This panel closes the cast box behind a robot's base and carries the robot's only plug. Service staff wire it while it hangs loose. Heights z count from the mounting face, x from the middle, depth from the box's machined rear face.

- Box face: 157 wide, z 3 to 167, corners cut by 12. M4 threads at x ±73, z 43, 85 and 127. Its window is 131 wide, z 9 to 160.
- Seal to IP54 with soft foam 3 mm thick, which wants about a quarter of squeeze.
- Behind it, a motor and its plate (x ±43, z 46 to 128) can stand up to 1.5 mm out of the window.
- Inlet: cutout 65 × 35, four M4 screws at 83 × 32, flange 4 thick, body 10 deep.
- Circuit board: 20 × 92 × 1.6, two M3 holes 82 apart, inside.
- The plug's cable will be tugged and trodden on.
- Quantity: 200 a year.

The plug's tugs call for a stiff plate with real threads, so I mill it from 6061-T6, to 6 mm thick.

A pocket 2.2 mm deep holds the foam. The 1.5 mm rim and the bosses round the six screws seat on the box, so the foam is always squeezed from 3 to 2.2 mm, however hard the screws are turned. The same pocket leaves 0.7 mm in front of the motor at its furthest.

The floor is 3.8 mm thick, which gives the inlet's M4 screws about five threads. The inlet sits at z 28, so its body passes below the motor plate.

The board stands upright beside the motor, centred at x 54.3. Two 7 mm bosses carry it. They rise 5.2 mm from the floor, 3 mm past the seating face, and are milled in one piece with the panel, so the blank must be more than 9 mm thick.

The part in build123d (millimetres):

```python
"""Rear panel. The box's machined rear face lies at y 171, and y grows out of the box; x and z are the brief's."""

import math
from typing import NamedTuple
from build123d import *

PITCH = {2.5: 0.45, 3: 0.5, 4: 0.7, 5: 0.8, 6: 1.0, 8: 1.0}  # M8 is the fine thread, M8 x 1
CLEARANCE = {2.5: 2.9, 3: 3.4, 4: 4.5, 5: 5.5, 6: 6.6}
COUNTERBORE = {2.5: 5, 3: 6, 4: 8, 5: 10, 6: 12}
SUNK_HEAD = 2.24  # ISO 10642: head over thread diameter
DRILL_POINT = 140
SLOT = (1, 1)  # travel each way in the slots that set a mesh or a gap
SPONGE_GAP = 2.2
POCKET_R = 5
BOARD_T = 1.6
BOX_HALF, BOX_LOW, BOX_TOP, BOX_FRONT, BOX_REAR, BOX_CHAMFER, BOX_KINK = 80.5, 1, 169, 50, 171, (2, 12), 116
BOX_DRAFT = 1
BOX_SCREW_Z = (43, 85, 127)
PANEL_T, PANEL_RIM, PANEL_CHAMFER, PANEL_SCREW_X, PANEL_BOSS_R = 6, 1.5, 1, 73, 4
PANEL_REAR = BOX_REAR + PANEL_T
INLET_Z = 28
INLET_CUTOUT = (65, 35)
INLET_HOLES = (83, 32)
DISTRIBUTOR_AT = (54.3, 103)
DISTRIBUTOR_HOLES = ((0, 41), (0, -41))
DISTRIBUTOR_Y = 168
PLANES = {"x": Plane.YZ, "y": Plane.XZ, "z": Plane.XY}
WAYS = {"x": Vector(1, 0, 0), "y": Vector(0, 1, 0), "z": Vector(0, 0, 1)}
ADD = Mode.ADD
CUT = Mode.SUBTRACT
DRILLED = []  # the holes of the piece that was built last, for its programs


def tan(degrees):
    return math.tan(math.radians(degrees))


def polar(radius, degrees, centre=(0, 0)):
    return (centre[0] + radius * math.cos(math.radians(degrees)), centre[1] + radius * math.sin(math.radians(degrees)))


def corners_of(u, v, centre=(0, 0)):
    return [(centre[0] + a * u, centre[1] + b * v) for a, b in ((1, 1), (-1, 1), (-1, -1), (1, -1))]


def shifted(points, centre, degrees=0):
    return [polar(math.hypot(*p), math.degrees(math.atan2(p[1], p[0])) + degrees, centre) for p in points]


def spot(axis, level, at=(0, 0)):
    """The point at a level along an axis; at holds the other two coordinates, in the order x, y, z."""
    return PLANES[axis].from_local_coords(at) + WAYS[axis] * level


def on(axis, level, at=(0, 0), side=1, turn=0):
    """The place of a part whose own z points along an axis, to that side."""
    return Plane(spot(axis, level, at), PLANES[axis].from_local_coords(polar(1, turn)), WAYS[axis] * side).location


def disc(radius, centre=(0, 0)):
    with BuildSketch() as sketch:
        with Locations(centre):
            Circle(radius)
    return sketch.sketch


def rect(u0, u1, v0, v1, radius=0):
    with BuildSketch() as sketch:
        with Locations(((u0 + u1) / 2, (v0 + v1) / 2)):
            RectangleRounded(abs(u1 - u0), abs(v1 - v0), radius) if radius else Rectangle(abs(u1 - u0), abs(v1 - v0))
    return sketch.sketch


def centred(width, height, centre=(0, 0), radius=0):
    return rect(centre[0] - width / 2, centre[0] + width / 2, centre[1] - height / 2, centre[1] + height / 2, radius)


def outline(*points):
    with BuildSketch() as sketch:
        with BuildLine():
            Polyline(*points, close=True)
        make_face()
    return sketch.sketch


def wrap(*circles):
    """What a string round these circles (u, v, radius; anticlockwise; radius 0 for a corner) encloses."""
    pairs = list(zip(circles, circles[1:] + circles[:1]))
    normals = [math.degrees(math.atan2(b[1] - a[1], b[0] - a[0]) - math.acos((a[2] - b[2]) / math.dist(a[:2], b[:2]))) for a, b in pairs]
    with BuildSketch() as sketch:
        with BuildLine():
            for (a, b), here, then in zip(pairs, normals, normals[1:] + normals[:1]):
                Line(polar(a[2], here, a), polar(b[2], here, b))
                if b[2]:
                    ThreePointArc(*(polar(b[2], here + (then - here) % 360 * f, b) for f in (0, 0.5, 1)))
        make_face()
    return sketch.sketch


def slot(centre, degrees, travel, radius):
    """The room for a round that slides back and forth along a heading."""
    back, forth = travel
    return wrap((*polar(-back, degrees, centre), radius), (*polar(forth, degrees, centre), radius))


def slab(axis, start, end, sketch, mode=ADD):
    """Extrudes a sketch between two levels of an axis."""
    low, high = sorted((start, end))
    return extrude(Pos(WAYS[axis] * low) * (PLANES[axis] * sketch), amount=high - low, dir=WAYS[axis], mode=mode)


class Hole(NamedTuple):
    at: Vector
    way: Vector  # into the piece
    d: float
    depth: float
    through: bool = False
    thread: float = 0  # nominal diameter
    thread_depth: float = 0
    reamed: bool = False
    counterbore: tuple = ()  # diameter, depth
    countersink: float = 0
    flat: bool = False  # its floor


def drill(*holes):
    tools = []
    for hole in holes:
        r = hole.d / 2
        section = [(r, hole.depth), (0, hole.depth + (0 if hole.through or hole.flat else r / tan(DRILL_POINT / 2)))]
        if hole.thread:
            section = [(hole.thread / 2, 0), (hole.thread / 2, hole.thread_depth), *([(0, hole.depth)] if hole.through else [(r, hole.thread_depth), *section])]
        elif hole.counterbore:
            wide, deep = hole.counterbore
            head = [(hole.countersink / 2, deep), (r, deep + hole.countersink / 2 - r)] if hole.countersink else [(r, deep)]
            section = [(wide / 2, 0), *([] if wide == hole.countersink else [(wide / 2, deep)]), *head, *section]
        else:
            section = [*([(hole.countersink / 2, 0), (r, hole.countersink / 2 - r)] if hole.countersink else [(r, 0)]), *section]
        across = Plane(hole.at, z_dir=hole.way).x_dir
        tools.append(Solid.revolve((Plane(hole.at, across, across.cross(hole.way)) * outline((0, 0), *section)).faces()[0], 360, Axis(hole.at, hole.way)))
    add(tools, mode=CUT)
    DRILLED.extend(holes)


def thread_hole(at, way, size, engaged, through=0):
    """A tapped hole for a screw that enters it so far; through: the wall, if it is tapped right through."""
    depth = round(engaged + 1.5 * PITCH[size] + 0.3, 1)
    return Hole(at, way, size - PITCH[size], through or round(depth + 1.5 * PITCH[size] + 0.5, 1), bool(through), size, through or depth)


class Screws(NamedTuple):
    """A set of screws along an axis: the level that the heads bear on, the side that they are driven from, and how much they clamp."""

    axis: str
    level: float
    side: int
    points: list
    size: float
    length: float
    grip: float
    sunk: bool = False
    button: bool = False

    @property
    def name(self):
        return f"{'ISO10642' if self.sunk else 'ISO7380' if self.button else 'ISO4762'} M{self.size:g}x{self.length:g}"

    def places(self, *frames):
        return [frame * on(self.axis, self.level, p, self.side) for frame in frames for p in self.points]

    def mirrored(self):
        return self._replace(level=-self.level, side=-self.side)

    def clear(self, recess=0, wall=0, wide=0):
        """Their holes in the piece that they clamp, with the heads recessed so far."""
        sink = SUNK_HEAD * self.size if self.sunk else 0
        bore = (wide or COUNTERBORE[self.size], recess) if recess else ()
        way = WAYS[self.axis] * -self.side
        drill(*(Hole(spot(self.axis, self.level, p) - way * recess, way, CLEARANCE[self.size], (wall or self.grip) + recess, True, counterbore=bore, countersink=sink) for p in self.points))

    def slots(self, degrees, travel=SLOT):
        """Slots in the piece that they clamp, along a heading."""
        for p in self.points:
            slab(self.axis, self.level, self.level - self.side * self.grip, slot(p, degrees, travel, CLEARANCE[self.size] / 2), CUT)

    def tap(self, through=0):
        """Their threads in the piece that they hold."""
        way = WAYS[self.axis] * -self.side
        drill(*(thread_hole(spot(self.axis, self.level, p) + way * self.grip, way, self.size, self.length - self.grip, through) for p in self.points))


PANEL_SCREWS = Screws("y", PANEL_REAR, 1, [(side * PANEL_SCREW_X, z) for side in (1, -1) for z in BOX_SCREW_Z], 4, 16, PANEL_T, button=True)
INLET_SCREWS = Screws("y", PANEL_REAR + 4, 1, corners_of(INLET_HOLES[0] / 2, INLET_HOLES[1] / 2, (0, INLET_Z)), 4, 8, 4)
DISTRIBUTOR_SCREWS = Screws("y", DISTRIBUTOR_Y - BOARD_T, -1, shifted(DISTRIBUTOR_HOLES, DISTRIBUTOR_AT), 3, 6, BOARD_T)


def box_outline(y, inset=0, blunt=0):
    """The rear box across its depth: it tapers for the draft, and its chamfers grow toward the rear, the lower ones from a kink on."""
    taper, (small, large) = (y - BOX_FRONT) * tan(BOX_DRAFT) + inset, BOX_CHAMFER
    upper, lower = (small + (large - small) * max(y - start, 0) / (BOX_REAR - start) + 0.6 * blunt for start in (BOX_FRONT, BOX_KINK))
    half, low, high = BOX_HALF - taper, BOX_LOW + taper, BOX_TOP - taper
    side = [(half - lower, low), (half, low + lower), (half, high - upper), (half - upper, high)]
    return outline(*side, *((-x, z) for x, z in side[::-1]))


def panel_pocket():
    """The hollow of the rear panel, with a boss left for each screw."""
    with BuildSketch() as pocket:
        add(box_outline(BOX_REAR, PANEL_RIM + POCKET_R) - [disc(PANEL_BOSS_R + POCKET_R, p) for p in PANEL_SCREWS.points])
        offset(amount=POCKET_R)
    return pocket.sketch


floor = BOX_REAR + SPONGE_GAP
with BuildPart() as panel:  # it carries inlet and distribution board, and is wired while it hangs on the service loops
    slab("y", BOX_REAR, PANEL_REAR, box_outline(BOX_REAR))
    chamfer(panel.edges().group_by(Axis.Y)[-1], PANEL_CHAMFER)
    slab("y", BOX_REAR, floor, panel_pocket(), CUT)
    for p in DISTRIBUTOR_SCREWS.points:
        slab("y", DISTRIBUTOR_Y, floor, disc(3.5, p))
    slab("y", floor, PANEL_REAR, centred(*INLET_CUTOUT, (0, INLET_Z), 3), CUT)
    PANEL_SCREWS.clear()
    INLET_SCREWS.tap(through=PANEL_REAR - floor)
    DISTRIBUTOR_SCREWS.tap()

result = panel.part
```
